At the tail of a scraper conveyor two chain wheels idle on a fixed cross shaft, which lies under coolant carrying abrasive fines. From the trough's middle, the walls' inner faces stand at 385 mm each way, 15 mm support plates with 25 mm reamed bores lie against them, the chains pull at 358 mm, and each wheel runs on two bronze bushes of 25 mm nominal bore, the outer one centred at 354.5 mm, with a 25 mm lip seal at either end and a 25 mm collar inboard. A wheel normally sees up to 6.35 kN, or 12.7 kN if one chain takes a whole jam; wheels, collars and plates must all slide to the middle while the shaft is dropped in past fixed shields at both walls, and 60 shafts are needed a year.

Everything threaded onto this shaft has to slide along it, so it has one diameter throughout, with no shoulders, grooves or flats. At 24.98 mm it slips into the 25 mm bores. Its length of 768 mm leaves 1 mm at each wall, and 1 mm chamfers at the ends spare the seals' lips.

The worst bending lies under the outer bush, 23 mm from the middle of a support plate that carries 12.4 kN. That gives about 285 N m, and 285,000 / 1,530 mm³ = 186 MPa, which is modest for shaft steel.

Wear decides the material. Bushes and lips run on the surface among fines, so I take hardened and ground shafting. It comes with the finish the seals need, and only has to be cut to length and chamfered.

The part in CadQuery (millimetres):

```python
"""Tail shaft. It has one diameter throughout, so that collars, wheels and plates slide to its middle to pass the shields."""

import cadquery as cq

HALF = 390
WALL_T = 5
INSIDE = HALF - WALL_T
TAIL_SHAFT_D = 25
SLIP_FIT = 0.02

d, end = TAIL_SHAFT_D - SLIP_FIT, INSIDE - 1
shaft = cq.Workplane("XY").cylinder(2 * end, d / 2).edges("%CIRCLE").chamfer(1)

result = shaft
```
